In a battery-driven pipette, a gear wheel turns this nut, and the nut moves a stainless M4 x 0.7 lead screw that cannot turn. Thrust reaches 34 N in both directions, torque 14.4 N·mm, speed about 25 turns a second.

Lengths run along the axis from the upper bearing's outer face.

- Two ball bearings, 6 x 13 x 5 mm, at 0 to 5 and 10 to 15 mm. The nut may touch only their inner rings, which are 8.2 mm across; the outer rings begin at 8.4 mm.
- Gear wheel: plastic, 3.5 mm wide, bore 7.92 mm. It is pushed on from the upper end and must stop between 5.4 and 8.9 mm, clear of both bearings.
- Screw: enters from the lower end. At home it reaches only to 3.5 mm from the datum.

The wheel must run true, as its teeth mesh at a fixed 10 mm centre distance. The thread is greased, at 15 to 40 °C. Volume: 10,000 a year.

Thrust both ways, a true-running wheel and a sliding thread meet in one small piece. It is turned from brass C360, which cuts cleanly and runs well on a greased stainless screw. Both bearing seats are cut in one chucking, so they share an axis.

The seats are 6.005 mm, a light press in the bearings. Between them an 8 mm collar, 5 mm long, carries the thrust into the inner rings and stays inside their 8.2 mm. It is knurled to drive the wheel: 14.4 N·mm / 4 mm is only 3.6 N at its surface.

A flange of 9.4 mm stops the wheel at 8.9 mm. It is wider than the inner ring, so it ends 0.3 mm short of the bearing and cannot rub on the outer one.

The thread runs the full 15 mm, because at home the screw fills only 11.5 mm of it. That is 16 turns of about 4.2 mm² each, so 34 N presses with 0.5 MPa and wear should be slow.

The part in OpenSCAD (millimetres):

```openscad
// Drive nut. z = 0 is the middle of its length and +z points to the lower end,
// so the upper bearing's outer face lies at z = -7.5.

$fn = 96;

SCREW_D = 4;
GEAR_WIDE = 3.5;
BEARING_BORE = 6;
BEARING_WIDE = 5;
COLLAR = [8, 5];  // diameter, width
WHEEL_STOP = [9.4, 0.8];  // diameter, width
WHEEL_GAP = 0.4;
JOURNAL = BEARING_BORE + 0.005;
CHAMFER = 0.3;
eps = 0.01;

length = 2 * BEARING_WIDE + COLLAR[1];
stop = WHEEL_GAP + GEAR_WIDE - COLLAR[1] / 2;

module journal() {
    hull() {
        cylinder(d = JOURNAL, h = length - 2 * CHAMFER, center = true);
        cylinder(d = JOURNAL - 2 * CHAMFER, h = length, center = true);
    }
}

// knurled for the gear wheel and drawn plain
module collar() {
    translate([0, 0, -COLLAR[1] / 2])
        hull() {
            cylinder(d = COLLAR[0] - 2 * CHAMFER, h = COLLAR[1]);
            translate([0, 0, CHAMFER])
                cylinder(d = COLLAR[0], h = COLLAR[1] - CHAMFER);
        }
}

difference() {
    union() {
        journal();
        collar();
        translate([0, 0, stop])
            cylinder(d = WHEEL_STOP[0], h = WHEEL_STOP[1]);
    }
    cylinder(d = SCREW_D, h = length + 2 * eps, center = true);
}
```
